A hand-pumped toy cylinder works a grab. Its rod joins a plastic piston to a plastic eye, which is moulded onto it. Measure from the floor of the piston's socket.

- The eye's socket floor is at 44 mm. The piston's hub is 6 mm across and the eye's neck 5 mm; both need plastic all round the rod.
- Each joint must hold 40 N of push and 36 N of pull for good, without glue.
- The stroke is 28 mm, through a guide of 4.3 mm bore and a rubber lip of 3.7 mm free bore, which needs 0.15 mm of squeeze on each side.
- At assembly, lip and guide slide on over the piston's end, after the eye is in place. Nothing rough may touch the lip.
- It must stay smooth for 10,000 strokes in damp hands.
- 200,000 are made a year.

The lip wants a 4.0 mm rod: 3.7 mm plus 0.15 mm on each side. That leaves 0.15 mm of clearance all round in the guide. A moulded rod would have a parting line for the air to leak along, so I use bright stainless 304 wire, which also stands damp hands. It is polished where the lip runs.

The joints need a rough surface, but a knurl on the full diameter would tear the lip. Each end is therefore stepped down to 3.0 mm over 3 mm, with a 1 mm cone up to the full size. The knurl goes on the step and passes inside the 3.7 mm lip without touching it.

Both steps are turned on an automatic lathe, and the knurls are rolled there too. At about 15 s a rod, 200,000 a year take some 830 hours on one machine. A cold heading machine would cut no chips, but from 4.0 to 3.0 mm the section shrinks by 44%. Free extrusion stands about 30%, and less in hard-drawn 304, before the wire bulges ahead of the die. The tips have 0.3 mm chamfers. At the step, 36 N on 7.1 mm² is 5 MPa, so the plastic's hold decides and not the steel. The length is 44 mm, from floor to floor.

The part in build123d (millimetres):

```python
"""Piston rod. Both ends are knurled to hold in the piston and the eye; the knurls aren't drawn"""

from build123d import *

LEAD_IN = 0.3
ROD_D, ROD_L = 4.0, 44.0
ROD_END_D, ROD_END_L, ROD_CONE = 3.0, 3.0, 1.0


def turned(*points):
    """A body of revolution about Z through (radius, z) points."""
    with BuildPart() as body:
        with BuildSketch(Plane.XZ):
            with BuildLine():
                Polyline(*points, close=True)
            make_face()
        revolve(axis=Axis.Z)
    return body.part


def rod_profile():
    """(radius, z) from end to end: each end is stepped down, so that its knurl passes the gland's lip without touching it."""
    end = [(0, 0), (ROD_END_D / 2 - LEAD_IN, 0), (ROD_END_D / 2, LEAD_IN), (ROD_END_D / 2, ROD_END_L), (ROD_D / 2, ROD_END_L + ROD_CONE)]
    return [*end, *[(r, ROD_L - z) for r, z in reversed(end)]]


with BuildPart() as piece:
    add(turned(*rod_profile()))

result = piece.part
```
